- This part ends the outward stroke of an air slide: a moving rubber pad runs into its rear face.
- It stands in a steel trough 15 mm wide. The trough's front wall is 5.2 mm high, with 2.5 mm corner radii in plan and a 0.76 mm radius at the root.
- One M4 screw from above, 5 mm behind that wall, goes through the trough floor into the body.
- The pad is 10 mm across with a 1 mm edge radius. Its centre is 7.5 mm above the trough floor, and it meets the block 10 mm behind the front wall.
- Worst blow: 1,180 N, forward.
- A table moves overhead. A channel in its underside, 17 mm wide, passes over the block; its roof is 13.2 mm above the trough floor, with 3 mm radii in the upper corners.
- Indoor air; 2,000 a year.

The block has to pass 1,180 N from the pad to the trough's front wall. I mill it from C45 bar, 10 mm long so that it fills the space between wall and pad, and nickel plate it against rust.

It is 14.7 mm wide, for an easy fit in the trough, with matching 2.5 mm corners. A 0.8 mm chamfer round the foot clears the root radius. At 12.2 mm high it backs the whole flat of the pad, which ends 11.5 mm up, and leaves 1 mm under the table, or just under 0.5 mm at the channel's rounded corners, where the 0.3 mm chamfer round the top helps.

The blow acts about 4.5 mm above the middle of the wall contact and tries to tip the block. Holding it down takes 1,180 × 4.5/4.2 = 1.3 kN, which an M4 screw's preload covers. The screw head sinks 4.4 mm into a counterbore, out of the table's way.

The model, in CadQuery:

```python
"""Stop block.

Its origin is in the middle of its foot, on the screw's axis, 5 mm behind the trough's front wall.
BLOCK_Z (the trough floor) and BLOCK_TOP are heights above the slide's base.
"""

import cadquery as cq

EDGE = 0.3
CLEAR = {2.5: 2.7, 3: 3.4, 4: 4.5, 5: 5.5}
M4_CBORE_D, M4_CBORE_H = 7.5, 4.4
BODY_H = 22
GUIDE_SEAT_H = 0.5
GUIDE_H = 8
GUIDE_Z = BODY_H - GUIDE_SEAT_H
TROUGH_H = 5.2
BLOCK_TOP, BLOCK_R = 36.5, 2.5
BLOCK_L, BLOCK_W, BLOCK_LEAD = 10, 14.7, 0.8
BLOCK_Z = GUIDE_Z + GUIDE_H - TROUGH_H

high = BLOCK_TOP - BLOCK_Z
block = (
    cq.Workplane("XY")
    .box(BLOCK_L, BLOCK_W, high, centered=(True, True, False))
    .edges("|Z")
    .fillet(BLOCK_R)
    .faces("<Z")
    .edges()
    .chamfer(BLOCK_LEAD)
    .faces(">Z")
    .workplane(origin=(0, 0, high))
    .cboreHole(CLEAR[4], M4_CBORE_D, M4_CBORE_H)
    .faces(">Z")
    .edges()
    .chamfer(EDGE)
)

result = block
```
